For a removable cat shelf we want the members that tie its two sides together and hold up its treads. There are three to a shelf: one in the middle and one 255 mm to each side of it.

Measured from the shelf's centre line, the side wires are 5.5 mm thick and centred at 110 mm each way. Between them run 12 or 15 treads of 2.5 mm wire. Sides and treads all lie on top of this member, with their undersides level.

A 9 kg cat may stand with its whole weight over the middle one: count 90 N at the centre of its span. The shelf is wiped wet. A paw or a hand feeling along the shelf's side should find no end sticking out. The factory needs 270,000 a year.

Since everything above it is level, the member can be a plain straight wire, and all the crossings can be resistance-welded in one jig with electrodes above and below.

As a simple beam over 220 mm, 90 N gives 90 × 220 / 4 = 4,950 N·mm. A 5 mm wire bears this at 403 MPa, under the 550 MPa yield of hard-drawn mild steel. A 4 mm wire would reach 788 MPa and stay bent.

I cut it 223 mm long. Each end passes the side wire's centre by 1.5 mm, which gives the weld full contact, and stops 1.25 mm short of that wire's outer face. The end is therefore tucked under the side and needs no chamfer. Powder coat covers it after welding.

The part in FreeCAD (millimetres):

```python
"""Shelf cross wire."""

import FreeCAD as App
import Part
from FreeCAD import Vector

STOUT = 5
TRIM = 1.5  # a wire ends this far past the centre of the last one that it crosses
SHELF_W = 220

d = STOUT
length = SHELF_W + 2 * TRIM

result = Part.makeCylinder(d / 2, length, Vector(-length / 2, 0, 0), Vector(1, 0, 0))
Part.show(result)
```
